Three equal doors close the rear of a gantry's housing, side by side at 1,326 mm pitch. One person must be able to take a door off and set it back without holding it while the screws are out. Datum: the bridge's underside, and each door's middle.

- A 40 x 40 rim runs along the top, its upper face at z = 770. Behind it the space is open for 590 mm either side of the door's middle; then cross bars begin.
- M5 threads at z = 750 and z = 120, at x = 0 and ±580.
- Two bow handles per door, with M5 screws 120 mm apart.
- The floor inside lies at z = 153.

Source and chiller need at least 0.07 m² of air opening per door. Grinding dust is about. Thirty a year.

The door hangs on the rim, so the screws only keep it from rattling. Its top is folded forward over the rim, and a hook 20 mm deep drops down behind. The hook is 1,100 mm long, shorter than the door, and so clears the cross bars by 40 mm. Lifted 22 mm, the door comes free.

At 1,324 mm wide it leaves 2 mm to its neighbour. It reaches down to z = 100, below the lower screws.

Twenty-four upright slots, 12 x 300 mm, give 24 x 3,570 = 0.086 m² of opening and start 60 mm above the floor. Handle holes at z = 600 lie above them, in whole sheet.

In 1.5 mm DC01 the door weighs about 11 kg. It is laser-cut, folded, deburred where hands go, and powder-coated.

CAD program (CadQuery, mm):

```python
"""Rear door. It hangs on the rim by its lip until it is lifted off by its handles."""

import cadquery as cq

T15 = 1.52
T30 = 3.04
CLEAR = {3: 3.4, 4: 4.5, 5: 5.5, 6: 6.6, 8: 9, 10: 11, 12: 13.5, 16: 18}  # clearance holes; up to M12 they are ISO 273, medium
COVER_TOP = 770
BEAM = (250, 150, 12)
DECK_TOP = BEAM[1] + T30
FRAME = (40, 40, 3)
DOOR_W, DOOR_FOOT, DOOR_SCREWS, DOOR_VENTS = 1324, 100, 580, (24, 50, 12, 300)
DOOR_LIP, DOOR_HOOK, DOOR_HANDLES, DOOR_HANDLE_Z, HANDLE = 38, (1100, 45, 20), 700, 600, (120, 40, 10)
INSIDE = 2  # bend radii
OUTSIDE = INSIDE + T15


def about(middle, size):
    return middle - size / 2, middle + size / 2


def handle_screws(z):
    return [(x, z) for middle in about(0, DOOR_HANDLES) for x in about(middle, HANDLE[0])]


DOOR_SCREW_ZS = (DOOR_FOOT + 20, COVER_TOP - FRAME[1] / 2)

(count, pitch, w, h), (length, reach, drop), top = DOOR_VENTS, DOOR_HOOK, COVER_TOP + T15

# The panel and its lip
panel = (
    cq.Workplane("YZ")
    .moveTo(0, DOOR_FOOT)
    .lineTo(0, top - OUTSIDE)
    .tangentArcPoint((-OUTSIDE, OUTSIDE))
    .lineTo(-DOOR_LIP, top)
    .lineTo(-DOOR_LIP, COVER_TOP)
    .lineTo(-OUTSIDE, COVER_TOP)
    .tangentArcPoint((INSIDE, -INSIDE))
    .lineTo(-T15, DOOR_FOOT)
    .close()
    .extrude(DOOR_W / 2, both=True)
)

# The hook behind the rim
hook = (
    cq.Workplane("YZ")
    .moveTo(10 - DOOR_LIP, top)
    .lineTo(OUTSIDE - reach, top)
    .tangentArcPoint((-OUTSIDE, -OUTSIDE))
    .lineTo(-reach, top - drop)
    .lineTo(T15 - reach, top - drop)
    .lineTo(T15 - reach, top - OUTSIDE)
    .tangentArcPoint((INSIDE, INSIDE))
    .lineTo(10 - DOOR_LIP, COVER_TOP)
    .close()
    .extrude(length / 2, both=True)
)

screws = (
    cq.Workplane("XZ")
    .pushPoints([(x, z) for x in (-DOOR_SCREWS, 0, DOOR_SCREWS) for z in DOOR_SCREW_ZS] + handle_screws(DOOR_HANDLE_Z))
    .circle(CLEAR[5] / 2)
    .extrude(T15)
)

vents = (
    cq.Workplane("XZ", origin=(0, 0, DECK_TOP + 60 + h / 2))
    .rarray(pitch, 1, count, 1)
    .slot2D(h, w, 90)
    .extrude(T15)
)

result = panel.union(hook).cut(screws).cut(vents)
```
